- Carries and drives both rear wheels of a small battery toy, in both directions, at 750 rpm. One per toy, 200,000 a year.
- All places are measured from the axle's middle, in mm.
- Bearings: bore 2.03, from 11.35 to 13.85 on each side, held by housing walls centred on 12.2.
- Drive gear, on one side only: bore 1.97, from 8.7 to 10.8. Its inner seat must stay at 8.7; a recess 5 across and 0.5 deep lies inboard of that.
- A neighbouring gear comes within 1.32 of the axis, as far out as 7.3.
- Wheel hubs: blind bores of 1.77, from 14 to 17.5 on each side.
- Gear and bearings go on over the ends, before the hubs.
- Worst loads: 100 N on one wheel, at 16; 15 mN m from the stalled motor.
- Indoors, with some damp.

Bending settles the material. With 100 N at 16 mm and the support at 12.2 mm, a 2 mm shaft sees 380 N mm / 0.785 mm³ = about 480 MPa, so I use hard-drawn C45 wire, nickel-plated against damp.

The gear needs a fixed place, so a collar 3 mm across and 0.6 mm wide is upset in the wire, with its face at 8.7 mm. All but 0.1 mm of its width lies in the gear's recess, and it sits beyond the neighbouring gear.

The ends are reduced to 1.8 mm from about 14 mm outward. They can then be knurled for the hubs without scraping the gear or the bearings, which have to pass over them. The length is 35 mm, so each end bottoms in its hub and sets the track without a gauge. Small chamfers start the presses.

The part in OpenSCAD (millimetres):

```openscad
// Axle. Hard-drawn wire. The output gear is pressed over its knurl up to the collar; the knurled ends are thinner, so that gear and bushes pass them untouched.

$fn = 96;

AXLE_D = 2;
AXLE_L = 35;
AXLE_EDGE = 0.2;
AXLE_END_D = 1.8;
AXLE_COLLAR = [3, 0.6];
PLAY = 0.1;
TRACK = 32;
TYRE_W = 5;
HUB_RECESS = 0.5;
DISH = 0.5;
OUTPUT_Y = 8.2;

HUB_Y = (TRACK - TYRE_W) / 2;  // the wheel's inner face
AXLE_STEP_Y = HUB_Y + HUB_RECESS;
COLLAR_Y = OUTPUT_Y + DISH;

// Radius and place along the axle, from its middle.
function axle_profile() =
    let (
        r = AXLE_D / 2,
        end = AXLE_END_D / 2,
        collar = AXLE_COLLAR[0] / 2,
        tip = AXLE_L / 2,
        half = [
            [r, AXLE_STEP_Y - PLAY],
            [end, AXLE_STEP_Y + PLAY],
            [end, tip - AXLE_EDGE],
            [end - AXLE_EDGE, tip],
            [0, tip]
        ],
        middle = [
            [r, COLLAR_Y - AXLE_COLLAR[1]],
            [collar, COLLAR_Y - AXLE_COLLAR[1]],
            [collar, COLLAR_Y],
            [r, COLLAR_Y]
        ]
    )
    concat(
        [for (i = [len(half) - 1 : -1 : 0]) [half[i][0], -half[i][1]]],
        middle,
        half
    );

module axle() {
    rotate_extrude()
        polygon(axle_profile());
}

axle();
```
